- Separates the end turns of two motor windings, one ring inside the other, at each end of a stator.
- Inner winding: a ring 38 mm across and 13.5 mm high. At its foot two opposite pads run outward through the sleeve's place. Each is 5 mm high and spans 86°.
- Outer winding: wound afterwards, directly against the sleeve.
- Voltage: the windings' far ends are joined by a 3 µF capacitor that carries 0.32 A at 50 Hz.
- Varnish is baked in afterwards; the winding may reach 130 °C.
- 100,000 a year.

The capacitor sees 0.32 / (314 x 3 µF) = 340 V, so enamel alone shouldn't part the two windings. Aramid paper of 0.3 mm withstands far more than that, bears the baking heat and takes up little winding room.

The sleeve is a flat strip, cut by a steel-rule die and rolled round the inner ring. It is 13.5 mm high, the full height of the end turns. Two notches, 5 mm high and 88° wide, straddle the pads with 1° to spare on each side, and leave an 8.5 mm band above them.

The ends butt with a gap of 0.5°, under 0.2 mm, so there is no double thickness under the outer winding. The seam falls in the middle of a notch, where only the upper band has to meet. Varnish then fixes it.

CAD program (build123d, mm):

```python
"""Phase sleeve. A strip round the main winding's end ring, notched over its two pads."""

from build123d import *

PAPER_T = 0.3
NOTCH_ARC = 88
SLEEVE_SEAM = 0.5
HEAD_H = 13.5
HEAD_R = 29
HEAD_SPLIT = 19
HEAD_STEP = 5
SOCKET_D = 26.4


def sector(inside, outside, height, arc):
    """A piece of a ring that stands on z = 0, about +x."""
    with BuildPart() as body:
        with BuildSketch(Plane.XZ.rotated((0, 0, -arc / 2))), Locations((inside, 0)):
            Rectangle(outside - inside, height, align=Align.MIN)
        revolve(axis=Axis.Z, revolution_arc=arc)
    return body.part


with BuildPart() as sleeve:
    add(sector(HEAD_SPLIT, HEAD_SPLIT + PAPER_T, HEAD_H, 360 - SLEEVE_SEAM))
    with PolarLocations(0, 2):
        add(sector(SOCKET_D / 2, HEAD_R, HEAD_STEP, NOTCH_ARC), mode=Mode.SUBTRACT)

result = sleeve.part
```
